- Presses on the flat end of the first or last AA cell of a series pack and passes its current to a rivet in the holder's wall.
- Datum: the cell's axis, on the face that the spring lies on.
- The rivet stands on this same axis: shoulder 4.1 in diameter and 0.56 high, under a domed head of 4.8 that ends at 1.1.
- The longest cell leaves as little as 2.0 mm from the datum face. A cell may be 1.3 mm shorter.
- The cell must touch the spring, not the rivet.
- 5 to 12 N of force, up to 1.3 A.
- The cell is 14.5 in diameter.
- 6,000 a year, two per pack.

The rivet sits where the coil's middle must be, so the wire starts there. An eye of 4.1 mm bore wraps 230° round the rivet's shoulder, a half turn leads outward to a 5 mm radius, and the coil rises from there.

That is the eye as it sits on the rivet. Wound to that size it would not grip the 4.1 mm shoulder at all, and the head's pinch of 0.04 mm fades as the plastic wall creeps. So the free eye, which the program draws, is wound 10° tighter, 240° at a bore of 3.9 mm: it springs onto the shoulder and keeps the contact.

The coil narrows to a 3 mm radius at the cell. Its bore there is still 5.4 mm, so the top turns can sink round the 4.8 mm rivet head. That, and the cone that lets the turns nest, is how a spring 10.4 mm high shuts to 2.0 mm. A straight coil of four and a half turns in 0.6 mm wire would already be solid at more than that.

Nickel-plated spring steel carries both force and current. The force on the longest cell is estimated at 11 N and still has to be measured.

The part in CadQuery (millimetres):

```python
"""End spring."""

from math import cos, radians, sin
import cadquery as cq

CELL_D = 14.5
SPRING_WIRE = 0.6
EYE_R = 2.35  # as it sits on the rivet
EYE_WRAP = 290
EYE_FREE = 10  # degrees that the free eye is wound tighter than it sits, to grip the shoulder
COIL_R = [5, 4.8, 4.5, 4.1, 3.7, 3.4, 3.1, 3, 3, 3]  # at each half turn; the turns nest, from 10.4 free to 2 under the longest cell, at 11 N
COIL_PITCH = [0.9, 1.2, 2.4, 3, 3, 3, 3, 2.3, 0.8]


def polar(radius, angle, z=0):
    return cq.Vector(radius * cos(radians(angle)), radius * sin(radians(angle)), z)


def end_path():
    """The end spring: its eye lies in the middle of the coil."""
    seated = EYE_WRAP - 60
    wrap = seated + EYE_FREE
    free_r = EYE_R * seated / wrap  # the same length of wire
    start = cq.Vector(EYE_R - free_r, 0, 0) + polar(free_r, -wrap)  # the eye ends where it does on the rivet, so the coil keeps to the axis
    return start, 90 - wrap, [(wrap, free_r, 0), (180, (EYE_R + COIL_R[0]) / 2, 0), *coil_moves()]


def coil_moves():
    return [(180, (a + b) / 2, pitch) for a, b, pitch in zip(COIL_R, COIL_R[1:], COIL_PITCH)]


def wire_form(start, heading, moves):
    """Spring wire along its moves; z = 0 is the wall that it lies on."""
    at, points = start + cq.Vector(0, 0, SPRING_WIRE / 2), []
    for angle, radius, pitch in moves:
        centre = at - polar(radius, heading - 90)
        steps = round(radians(angle) * radius)
        arc = [
            centre + polar(radius, heading - 90 + angle * k / steps, pitch * angle / 360 * k / steps)
            for k in range(steps + 1)
        ]
        points, at, heading = points + arc[:-1], arc[-1], heading + angle
    path = cq.Workplane("XY").spline([*points, at])
    edge = path.val()
    return (
        cq.Workplane(cq.Plane(origin=edge.startPoint(), normal=edge.tangentAt(0)))
        .circle(SPRING_WIRE / 2)
        .sweep(path, auxSpine=path.translate((0, 0, CELL_D)))
    )


result = wire_form(*end_path())
```
